The shaft of a drone motor, output down. Heights are in mm from the underside of the rotor's bell.

The bell has an 8.00 bore from 0 to 6. Two 8 × 16 × 5 ball bearings sit at 6 to 11 and 17 to 22. A wave washer on the upper inner ring needs 0.6 mm of height to give 15 N. Over it lies a retaining washer, 10.6 across with a 3.1 hole, which must clamp hard on the shaft's end. Below the bell, the propeller hub has a 12.05 bore that wants centring.

At rest the whole rotor hangs on this shaft. In flight, thrust goes from bell to bearing directly, but fast pitching adds a tilting moment of up to 2 N m at 4,500 rpm. It works in rain. Quantity: 80,000 a year.

One turned piece does three jobs: it presses into the bell, runs in the bearings and centres the propeller. It is 420 stainless steel, hardened to 50 HRC against wear and rain, then ground on the journal and the press seat.

The seat is 8.04 mm for the bell's 8.00 bore. Above it the journal drops to 7.99, so the bearings slide on. A head 12 mm across and 1.5 thick lies under the bell. It carries the hanging rotor and is the hub's pilot. A sharp corner between seat and head can't be ground: the radius that the wheel leaves would hold the head off the bell and take as much from the wave washer's 0.6 mm. So the wheel runs out into a groove 1 mm wide and 0.2 deep against the head. The groove leaves 4.4 mm of seat and lies below it, out of the tilting moment's way from bell to bearings.

The shaft ends at 22.6 mm, 0.6 above the upper bearing. The retaining washer clamps on that end, so the shaft's length sets the preload, not the screw's torque. An M3 thread 6.5 deep takes the screw.

The tilting moment gives 2,000 / 50 mm³ = 40 MPa in the solid 8 mm section, and 2 N m / 11 mm = 180 N on each bearing.

The part in CadQuery (millimetres):

```python
"""Motor shaft. z runs up, and the underside of the bell, from which the heights are given, lies at z = -44."""

import cadquery as cq

PITCH = {3: 0.5}  # ISO 261 threads
BELL_BOSS = -44
BEARING_LEVELS = (-38, -27)
SHAFT_TOP, SHAFT_HEAD = -21.4, (12, 1.5)

SHAFT_PRESS, SHAFT_JOURNAL = 8.04, 7.99  # in the bell and in the bearings
GROOVE_WIDTH, GROOVE_DEPTH = 1, 0.2  # against the head, where the grinding wheel runs out
SHAFT_THREAD, TAP_DEPTH, DRILL_DEPTH = 3, 6.5, 8.5
SHAFT_PROFILE = [
    (SHAFT_JOURNAL / 2 - 0.4, SHAFT_TOP),
    (SHAFT_JOURNAL / 2, SHAFT_TOP - 0.4),
    (SHAFT_JOURNAL / 2, BEARING_LEVELS[0] - 0.2),
    (SHAFT_PRESS / 2, BEARING_LEVELS[0] - 0.6),
    (SHAFT_PRESS / 2, BELL_BOSS + GROOVE_WIDTH),
    (SHAFT_PRESS / 2 - GROOVE_DEPTH, BELL_BOSS + GROOVE_WIDTH),
    (SHAFT_PRESS / 2 - GROOVE_DEPTH, BELL_BOSS),
    (SHAFT_HEAD[0] / 2, BELL_BOSS),
    (SHAFT_HEAD[0] / 2, BELL_BOSS - SHAFT_HEAD[1]),
]

shaft = (
    cq.Workplane("XZ")
    .polyline([(0, SHAFT_TOP), *SHAFT_PROFILE, (0, SHAFT_PROFILE[-1][1])])
    .close()
    .revolve(360, (0, 0), (0, 1))
    .faces(">Z")
    .workplane(origin=(0, 0, SHAFT_TOP))
    .hole(SHAFT_THREAD, TAP_DEPTH)
    .faces(">Z")
    .workplane(origin=(0, 0, SHAFT_TOP))
    .hole(SHAFT_THREAD - PITCH[SHAFT_THREAD], DRILL_DEPTH)
)

result = shaft
```
